- Two of these grip the middle of the porcelain insulator of a 35 kV outdoor fuse cutout, one from the front and one from the rear.
- Datum: the insulator's axis at mid-height. The waist is 88 mm across and straight for 29 mm above and below. Sheds 145 mm across follow.
- The fired waist is no close fit. A soft sleeve, 1.5 mm thick, keeps the part off the glaze.
- Two M10 carriage bolts with 10 mm square necks draw the pair together. Their nuts get 5 N·m.
- The rear one also carries a steel mounting tang, 50 x 8 mm in section, on the middle of its outside.
- Loads: 209 N of weight, a 150 N pull, and an estimated 130 N·m knock when the fuse carrier falls.
- Rain and sun, -30 to +40 C.
- 6,000 a year.

Porcelain comes out of the kiln with some spread, so the pair has to close on whatever waist it meets. With the bow seated on the sleeve, 23 mm is still open between the ears.

- **Material and process:** 5 mm S355, laser-cut, with bent ears and a rolled bow. It is galvanised after the tang is welded on.
- **Bow:** 45.5 mm inside radius, which is 44 plus the sleeve. It hugs the waist for 65 degrees either side. The 35 mm height fits the 58 mm straight length.
- **Grip:** each bolt pulls 5 / (0.2 x 0.010) = 2.5 kN, so the pair squeezes with 5 kN. Holding 209 + 150 N along the axis takes a friction coefficient of 359 / (2 x 5,000) = 0.04.
- **Ears:** the bolts sit 66 mm from the axis, which keeps the holes 7 mm clear of the bends.
- **Holes:** 11 mm square, so the bolts cannot turn. Both halves have them, and one part serves front and rear.

CAD program (OpenSCAD, mm):

```openscad
// Clamp half.

$fn = 96;

WAIST_D = 88;
SLEEVE_T = 1.5;
CLAMP_T = 5;
CLAMP_W = 35;
EAR_GAP = 23;
EAR_R = 13.5;
EAR_END = 82;
CLAMP_BOLT_Y = 66;
CLAMP_R = WAIST_D / 2 + SLEEVE_T;
SQUARE_HOLE = 11;
END_R = 6;
eps = 0.01;

// Centre of the fillet between ear and bow, and its direction from the origin
ear_x = EAR_GAP / 2 + EAR_R;
ear_y = sqrt(pow(CLAMP_R + EAR_R, 2) - pow(ear_x, 2));
ear_a = atan2(ear_y, ear_x);

function arc(c, r, a0, a1, n) =
    [for (i = [0:n]) let (a = a0 + (a1 - a0) * i / n) c + r * [cos(a), sin(a)]];

// Ear, bow and ear as one line, t outside the clamp's inner face
function line(t) = concat(
    [[EAR_GAP / 2 + t, EAR_END + eps]],
    arc([ear_x, ear_y], EAR_R - t, 180, 180 + ear_a, 24),
    [for (i = [1:95]) let (a = ear_a * (1 - i / 48)) (CLAMP_R + t) * [cos(a), sin(a)]],
    arc([ear_x, -ear_y], EAR_R - t, 180 - ear_a, 180, 24),
    [[EAR_GAP / 2 + t, -EAR_END - eps]]
);

module band() {
    outer = line(CLAMP_T);
    linear_extrude(CLAMP_W + 2 * eps, center = true)
        polygon(concat(line(0), [for (i = [len(outer) - 1:-1:0]) outer[i]]));
}

module rounded_rectangle(w, h, r) {
    offset(r = r) square([w - 2 * r, h - 2 * r], center = true);
}

difference() {
    intersection() {
        band();
        // Width and rounded ends
        rotate([90, 0, 90])
            linear_extrude(CLAMP_R + CLAMP_T + 1)
                rounded_rectangle(2 * EAR_END, CLAMP_W, END_R);
    }
    // Square holes for the clamp bolts
    for (y = [-CLAMP_BOLT_Y, CLAMP_BOLT_Y])
        translate([0, y, 0])
            rotate([90, 0, 90])
                linear_extrude(CLAMP_R)
                    rounded_rectangle(SQUARE_HOLE, SQUARE_HOLE, 1);
}
```
